A servo's last gear turns its output shaft, runs in the upper bearing and ends the travel. Measure heights from the shaft's foot. The shaft is 3.7 mm round, with flats 1.5 and 1.65 mm from its axis up to 5.5 mm, and a wider spline begins at 7.5 mm. An 11-tooth pinion of module 0.25, shift +0.5, stands 5.8 mm away, reaches up to 3.25 mm and pushes with 144 N at stall. A bronze bush of 5 mm bore and 7 mm outside lies from 5.5 to 7.5 mm, takes 176 N, and must stop an upward pull after 0.2 mm. The case's ceiling is at 3.45 mm; above it a room of 4.8 mm radius ends in two faces, each 0.8 mm beyond a radius at 100 degrees from neutral, that stop 0.59 N m. Neutral points straight away from the pinion, and the shaft's flats then lie along it, the 1.5 mm one on its left seen from above. The next gear down ends at -0.2 mm. Build rate: 50,000 a year, with no hob under module 0.3.

Teeth and bearing need a hard surface, so one case-hardened steel moulding does both jobs and carries the stop as well. Moulding also forms the module 0.25 teeth that the shop can't hob.

The wheel has 35 teeth and a 3.2 mm face, the most that leaves 0.25 mm under the ceiling. Above it is a 6.4 mm hub with a lug 1.6 mm wide that reaches 4.7 mm out and lands flat on the stop faces. The hub ends 0.2 mm under the bush, and its shoulder takes the upward pull.

The journal is ground to 4.98 mm for 0.02 mm of play. Its wall over the bore is about 0.6 mm.

The bore follows the shaft's two unequal flats with a 0.025 mm gap for retaining compound, so the lug can only face one way. The wheel's flats end at 5.3 mm, 0.2 mm before the shaft's, so that the round neck can't foul them.

CAD program (CadQuery, mm):

```python
"""Output wheel. Teeth, hub with the stop lug toward +x, and the journal that runs in the upper bush."""

import math
import cadquery as cq

FLAT_TOP = 22.3
PANEL_DEPTH = 0.25
WALL = 0.8
CEILING = FLAT_TOP - PANEL_DEPTH - WALL


class Gear:
    """Involute teeth of 20 degrees; topped is what the tips are shortened by, and fillet and dedendum are the basic rack's, all in modules."""

    def __init__(self, module, teeth, shift, topped=0.0, pressure_angle=20.0, backlash=0.02, fillet=0.38, dedendum=1.25):
        self.module = module
        self.teeth = teeth
        self.shift = shift
        self.topped = topped
        self.pressure_angle = pressure_angle
        self.backlash = backlash
        self.fillet = fillet
        self.dedendum = dedendum

    @property
    def pitch_d(self):
        return self.module * self.teeth

    @property
    def tip_d(self):
        return round(self.pitch_d + 2 * self.module * (1 + self.shift - self.topped), 2)

    @property
    def root_d(self):
        return self.pitch_d + 2 * self.module * (self.shift - self.dedendum)


OUTPUT_WHEEL = Gear(0.25, 35, -0.3)
OUTPUT_W = 3.2
WHEEL_GAP, END_PLAY = 0.25, 0.2
OUTPUT_Z = CEILING - WHEEL_GAP - OUTPUT_W
RUNNING_PLAY = 0.02
BUSH_BORE = 5.0
BUSH_W = 2.0
BUSH_Z = 23.3
WHEEL_SEAT_D, DRIVE_FLATS, BOND_GAP, HUB_D = 3.7, (1.5, 1.65), 0.025, 6.4
FLATS_L, FLATS_RELIEF = 5.5, 0.2  # the height at which the shaft's flats end, and how much sooner the wheel's do
STOP_W, STOP_REACH = 1.6, 4.7  # its stop lug


def level(z):
    return cq.Workplane("XY", origin=(0, 0, z))


def polar(r, angle):
    return r * math.cos(angle), r * math.sin(angle)


def teeth_plan(gear):
    """A gear's outline with a tooth on +x: involute flanks, and the root fillets that the basic rack's round tip leaves."""
    alpha, step = math.radians(gear.pressure_angle), 2 * math.pi / gear.teeth
    pitch_r, root_r, tip_r, fillet_r = gear.pitch_d / 2, gear.root_d / 2, gear.tip_d / 2, gear.fillet * gear.module
    thickness = gear.module * (math.pi / 2 + 2 * gear.shift * math.tan(alpha)) - gear.backlash
    involute = lambda angle: math.tan(angle) - angle
    half = lambda r: thickness / (2 * pitch_r) + involute(alpha) - involute(math.acos(pitch_r * math.cos(alpha) / r))
    centre_up = root_r + fillet_r - pitch_r
    centre_along = thickness / 2 - centre_up * math.tan(alpha) + fillet_r / math.cos(alpha)

    def on_fillet(slope):
        along, up = centre_along - fillet_r * math.cos(slope), centre_up - fillet_r * math.sin(slope)
        lead = up / math.tan(slope)
        return math.hypot(lead, pitch_r + up), (along - lead) / pitch_r + math.atan2(lead, pitch_r + up)

    root = [on_fillet(math.radians(slope)) for slope in (90, 60, 40, 28, gear.pressure_angle)]
    form_r = root[-1][0]
    flank = [root[-1], *[(r, half(r)) for r in (form_r + (tip_r - form_r) * f for f in (0.12, 0.35, 0.65, 1))]]
    foot = root[0][1]
    plan = cq.Workplane("XY").moveTo(*polar(root_r, -foot))
    for k in range(gear.teeth):
        middle = k * step
        rising = [[polar(r, middle - angle) for r, angle in curve] for curve in (root, flank)]
        falling = [[polar(r, middle + angle) for r, angle in reversed(curve)] for curve in (flank, root)]
        plan = (
            plan.spline(rising[0][1:], includeCurrent=True)
            .spline(rising[1][1:], includeCurrent=True)
            .threePointArc(polar(tip_r, middle), polar(tip_r, middle + half(tip_r)))
            .spline(falling[0][1:], includeCurrent=True)
            .spline(falling[1][1:], includeCurrent=True)
            .threePointArc(polar(root_r, middle + step / 2), polar(root_r, middle + step - foot))
        )
    return plan.close()


def turned(profile):
    """The solid that a closed profile of (diameter, z) gives about z."""
    return cq.Workplane("XZ").polyline([(d / 2, z) for d, z in profile]).close().revolve(360, (0, 0, 0), (0, 1, 0))


def between_flats(length, play=0.0):
    """The strip between the output shaft's drive flats; the deeper one is toward +y."""
    near, far = DRIVE_FLATS
    return level(0).center(0, (near - far) / 2).rect(HUB_D, near + far + 2 * play).extrude(length)


def wheel_bore(length, play=BOND_GAP):
    return level(0).circle(WHEEL_SEAT_D / 2 + play).extrude(length).intersect(between_flats(length, play))


SPLINE_FOOT = BUSH_Z + BUSH_W - OUTPUT_Z
JOURNAL_FOOT = BUSH_Z - END_PLAY - OUTPUT_Z
JOURNAL_D = BUSH_BORE - RUNNING_PLAY
HUB_L = JOURNAL_FOOT - OUTPUT_W

lug = (
    level(OUTPUT_W)
    .box(STOP_REACH, STOP_W, HUB_L, centered=(False, True, False))
    .intersect(level(OUTPUT_W).circle(STOP_REACH).extrude(HUB_L))
)
hub = level(OUTPUT_W).circle(HUB_D / 2).extrude(HUB_L).union(lug)
journal = turned([
    (0, JOURNAL_FOOT),
    (JOURNAL_D, JOURNAL_FOOT),
    (JOURNAL_D, SPLINE_FOOT - 0.3),
    (JOURNAL_D - 0.3, SPLINE_FOOT),
    (0, SPLINE_FOOT),
])
# Round seat for the shaft's neck, over the flats
seat = level(FLATS_L - FLATS_RELIEF).circle(WHEEL_SEAT_D / 2 + BOND_GAP).extrude(SPLINE_FOOT)

result = (
    teeth_plan(OUTPUT_WHEEL)
    .extrude(OUTPUT_W)
    .union(hub)
    .union(journal)
    .cut(wheel_bore(SPLINE_FOOT))
    .cut(seat)
)
```
